This is the fixed foot of a six-axis robot arm, 400 a year. Measured from the centre of its underside, with z up, it bolts to a pedestal by four M20 on a 296 mm square and two 12 mm dowels at x ±168, y 105. The first axis's reducer output sits on it at z 188: 190 mm pilot, twelve M12 on a 150 mm circle, screwed from below. A cable tube with a 52 mm bore and a 72 × 6 mm collar is held under that output.

The turning column's rim starts at z 288, its 280 mm boss at z 224. The reducer's case turns with it, up to 270 mm across and down to z 193. A lug under the rim, down to z 265 and out to 165 mm radius, pushes a loose stop, which slides on an arc of 155 mm radius behind the axis, guided by a 12 mm tongue, and must be halted by faces 37° either side of the rear, with 23 kN. Two connector panels, together 228 mm wide, close the front at y −235 from z 4 to 260, held by ten M5 screws. An M8 earth bolt goes into the foot at x −171, y −102. A cable clamp at x −23 and an M5 earth bolt at x −41 are screwed up into it at y −105, z 96. A 6 mm mastering pin comes down through the column, 156 mm from the axis and 43° from the rear toward +x. The foot is twisted with 3,600 N m and tilted with 6,000. It is washed down.

A drum, a shelf inside it, a connector box and two stop abutments have to be one stiff piece, so I sand cast it in ductile iron and machine only the seats. The drum narrows from 366 to 354 mm over its height, which is its draft, and its wall is 10 to 12 mm. It ends at z 284, 4 mm under the column.

The shelf is 24 mm thick where the reducer's screws pass. Twelve M12 at 40 kN hold 12 × 40 × 0.15 × 75 mm = 5,400 N m by friction, against 3,600. The collar's recess and the 52 mm bore are cut from the same side as the pilot, so they share its centre.

A ledge at the rear carries the stop's groove, and the abutments rise from it to z 260, backed by the drum's wall. The connector box opens 194 × 222 mm, enough for hands and plugs, with a 1.4 mm rebate for a foam gasket. An 8 mm hole just above the shelf drains wash water.

The model, in CadQuery:

```python
"""Base."""

import math
import cadquery as cq

PITCH = {5: 0.8}

A1_SEAT_Z = 224
OUT_D, OUT_Z, OUT_PCD, OUT_SCREWS = 190, 36, 150, 12  # hollow cycloidal unit, axes 1 and 2
RECESS = 4  # depth of the pilot that takes a reducer's output
REBATE = 1.4
GASKET_W = 4.5
CLIP_BOSS, CLIP_SCREWS = 20, [(0, 0), (-18, 0)]
FOOT_BOLTS = 296
FOOT_PINS = [(168, 105), (-168, 105)]
FOOT_W, FOOT_R, FOOT_T, SPOT = 372, 40, 30, 3
DATUM_EDGE = FOOT_W / 2 - 2  # the foot's machined rear edge
DRUM_R, DRUM_TOP_R, DRUM_H, DRUM_WALL = 183, 177, 284, 10
BOX_W, BOX_H, BOX_FRONT, BOX_WALL = 236, 264, -235, 21
A1_OUTPUT_Z = A1_SEAT_Z - OUT_Z
SHELF_LOW, SHELF_TOP, SHELF_PAD_R, WINDOW_TOP = 162, 180, 104, 156
TUBE_ID = 52
TUBE_COLLAR = 72
TUBE_COLLAR_T = 6
PANEL_SCREWS = [(-106, 245), (-106, 83), (-106, 11), (-5, 254), (-5, 11), (9, 254), (9, 11), (106, 245), (106, 83), (106, 11)]
TRACK_R, LEDGE, ABUTMENT_TOP, ABUTMENT_ANGLES = (145, 165), (214, 226), 260, (37, 49)  # angles from the drum's rear
TRACK_MIDDLE = sum(TRACK_R) / 2
TRACK_W = 12
TRACK_FLOOR = LEDGE[1] - 5
TRACK_ANGLE = 31
MASTER_R, MASTER_ANGLE = 156, 90 - sum(ABUTMENT_ANGLES) / 2
BASE_CLIP = (-23, -105, 96)
SPARE_Z, DRUM_LEAN = 242, (DRUM_R - DRUM_TOP_R) / DRUM_H


def polar(r, degrees):
    return r * math.cos(math.radians(degrees)), r * math.sin(math.radians(degrees))


def outline(points):
    """A face through these corners, each rounded by a third number of its own."""
    corners = [p[:2] for p in points]
    face = cq.Sketch().polygon(corners + corners[:1])
    for p in points:
        if len(p) > 2:
            face = face.reset().vertices(cq.NearestToPointSelector((p[0], p[1], 0))).fillet(p[2])
    return face.reset()


def turn(points):
    """Revolves the profile (radius, height) about z."""
    return cq.Workplane("XZ").placeSketch(outline(points)).revolve(360, (0, 0, 0), (0, 1, 0))


def rounded_box(wide, high, r):
    return cq.Sketch().rect(wide, high).vertices().fillet(r).reset()


def sector(radii, low, high, start, span):
    """A piece of a ring about z."""
    a, b = radii
    return (
        cq.Workplane("XY", origin=(0, 0, low))
        .moveTo(*polar(a, start))
        .lineTo(*polar(b, start))
        .threePointArc(polar(b, start + span / 2), polar(b, start + span))
        .lineTo(*polar(a, start + span))
        .threePointArc(polar(a, start + span / 2), polar(a, start))
        .close()
        .extrude(high - low)
    )


def looking_down(x, y, z):
    return cq.Workplane(cq.Plane(origin=(x, y, z), xDir=(1, 0, 0), normal=(0, 0, -1)))


def base_skin():
    drum = turn([(0, 0), (DRUM_R, 0), (DRUM_TOP_R, DRUM_H, 3), (0, DRUM_H)])
    foot = cq.Workplane("XY").placeSketch(rounded_box(FOOT_W, FOOT_W, FOOT_R)).extrude(FOOT_T, taper=2)
    # connector box
    box = (
        cq.Workplane("XY", origin=(0, BOX_FRONT + 55, 0))
        .placeSketch(rounded_box(BOX_W, 130, 8))
        .extrude(BOX_H, taper=1.1)
    )
    machined = cq.Workplane("XY", origin=(0, BOX_FRONT, 0)).box(
        2 * FOOT_W, DATUM_EDGE - BOX_FRONT, 3 * DRUM_H, centered=(True, False, True)
    )
    return drum.union(foot).union(box).intersect(machined)


def base_room():
    """The rooms under and over the shelf that carries axis 1, and the connector box."""
    inside, top = DRUM_R - DRUM_WALL - 1, DRUM_TOP_R - DRUM_WALL
    room = turn([
        (0, -30), (inside, -30), (inside - 3, SHELF_LOW, 10), (TUBE_ID / 2 - 3, SHELF_LOW, 12),
        (TUBE_ID / 2 - 3, A1_OUTPUT_Z + RECESS + 3), (SHELF_PAD_R, A1_OUTPUT_Z + RECESS + 3),
        (SHELF_PAD_R + 6, SHELF_TOP, 6), (top, SHELF_TOP, 8), (top, DRUM_H + 30), (0, DRUM_H + 30),
    ])
    box_room = (
        cq.Workplane("XZ", origin=(0, BOX_FRONT + 120, BOX_H / 2))
        .placeSketch(rounded_box(BOX_W - 2 * BOX_WALL, BOX_H - 2 * BOX_WALL, 10))
        .extrude(150)
        .cut(turn([(0, WINDOW_TOP), (DRUM_R - 3, WINDOW_TOP), (DRUM_TOP_R, DRUM_H), (0, DRUM_H)]))
    )
    # The face under a cable clamp's screw and an earth bolt
    reach = -CLIP_SCREWS[1][0]
    x, y, z = BASE_CLIP
    clip_boss = (
        cq.Workplane("XY", origin=(x - reach / 2, y, z))
        .placeSketch(rounded_box(CLIP_BOSS + reach, CLIP_BOSS, 9))
        .extrude(SHELF_LOW + 2 - z, taper=-2)
    )
    room = room.union(box_room).cut(clip_boss)
    track, (near, far) = (TRACK_R[0], top + 2), ABUTMENT_ANGLES
    room = room.cut(sector(track, *LEDGE, 90 - far, 2 * far))
    for start in (90 - far, 90 + near):
        room = room.cut(sector(track, LEDGE[1], ABUTMENT_TOP, start, far - near))
    return room


base = base_skin().cut(base_room())

# Seats of the reducer's output, the tube's collar and the tube, with lead-ins
pad = A1_OUTPUT_Z + RECESS
base = base.cut(turn([
    (0, pad + 5), (SHELF_PAD_R + 5, pad + 5), (SHELF_PAD_R + 5, pad),
    (OUT_D / 2 + 0.5, pad), (OUT_D / 2, pad - 0.5), (OUT_D / 2, A1_OUTPUT_Z),
    (TUBE_COLLAR / 2 + 0.5, A1_OUTPUT_Z), (TUBE_COLLAR / 2, A1_OUTPUT_Z - 0.5), (TUBE_COLLAR / 2, A1_OUTPUT_Z - TUBE_COLLAR_T),
    (TUBE_ID / 2, A1_OUTPUT_Z - TUBE_COLLAR_T), (TUBE_ID / 2, SHELF_LOW - 1), (0, SHELF_LOW - 1),
]))

# Curved track in the ledge
track_slot = sector(
    (TRACK_MIDDLE - TRACK_W / 2, TRACK_MIDDLE + TRACK_W / 2), TRACK_FLOOR, LEDGE[1], 90 - TRACK_ANGLE, 2 * TRACK_ANGLE
).union(
    cq.Workplane("XY", origin=(0, 0, TRACK_FLOOR))
    .pushPoints([polar(TRACK_MIDDLE, 90 + side * TRACK_ANGLE) for side in (-1, 1)])
    .circle(TRACK_W / 2)
    .extrude(LEDGE[1] - TRACK_FLOOR)
)
base = base.cut(track_slot)

# Rebate for the foam frame round the panel's opening
base = base.cut(
    cq.Workplane("XZ", origin=(0, BOX_FRONT + REBATE, BOX_H / 2))
    .placeSketch(rounded_box(BOX_W - 2 * BOX_WALL + 2 * GASKET_W, BOX_H - 2 * BOX_WALL + 2 * GASKET_W, 10 + GASKET_W))
    .extrude(REBATE)
)

# A blind thread's tap drill goes three pitches deeper
M5_DRILL, M5_RUNOUT = 5 - PITCH[5], 3 * PITCH[5]
spot_top = FOOT_T - SPOT + 4

base = (
    base
    # reducer's output screws
    .copyWorkplane(looking_down(0, 0, A1_OUTPUT_Z - 24 - 4))
    .polarArray(OUT_PCD / 2, 180 / OUT_SCREWS, 360, OUT_SCREWS)
    .cboreHole(13.5, 22, 4, 24 + 1 + 4)
    # foot bolts
    .copyWorkplane(cq.Workplane("XY", origin=(0, 0, spot_top)))
    .rarray(FOOT_BOLTS, FOOT_BOLTS, 2, 2)
    .cboreHole(22, 42, 4, FOOT_T + 4)
    # earth thread
    .copyWorkplane(cq.Workplane("XY", origin=(0, 0, spot_top)))
    .pushPoints([(-171, -102)])
    .cboreHole(8, 20, 4, spot_top)
    # foot pins
    .copyWorkplane(cq.Workplane("XY", origin=(0, 0, FOOT_T + 1)))
    .pushPoints(FOOT_PINS)
    .hole(12, FOOT_T + 1)
    # panel threads
    .copyWorkplane(cq.Workplane("XZ", origin=(0, BOX_FRONT, 0)))
    .pushPoints(PANEL_SCREWS)
    .cboreHole(M5_DRILL, 5, 10, 10 + M5_RUNOUT)
    # cable clamp and earth bolt
    .copyWorkplane(looking_down(*BASE_CLIP))
    .pushPoints(CLIP_SCREWS)
    .cboreHole(M5_DRILL, 5, 12, 12 + M5_RUNOUT)
    # a pin passes this hole when the main axis stands in its mastering position
    .copyWorkplane(cq.Workplane("XY", origin=(0, 0, ABUTMENT_TOP)))
    .pushPoints([polar(MASTER_R, MASTER_ANGLE)])
    .hole(6, 12)
    # drum drain
    .copyWorkplane(cq.Workplane("ZX", origin=(0, DRUM_R - 3, SHELF_TOP + 4.5)))
    .pushPoints([(0, 0)])
    .hole(8, 22)
    # spare thread on the connector box
    .copyWorkplane(cq.Workplane("XY", origin=(0, 0, BOX_H)))
    .pushPoints([(-102, -203)])
    .cboreHole(M5_DRILL, 5, 10, 10 + M5_RUNOUT)
)

# Spare threads through the drum's wall, square to its leaning face
for angle in (-138, -30):
    x, y = polar(DRUM_R - DRUM_LEAN * SPARE_Z, angle)
    out_x, out_y = polar(1, angle)
    base = base.cut(
        cq.Workplane(
            obj=cq.Solid.makeCylinder(
                5 / 2, DRUM_WALL + 2, cq.Vector(x, y, SPARE_Z), cq.Vector(-out_x, -out_y, -DRUM_LEAN)
            )
        )
    )

result = base
```
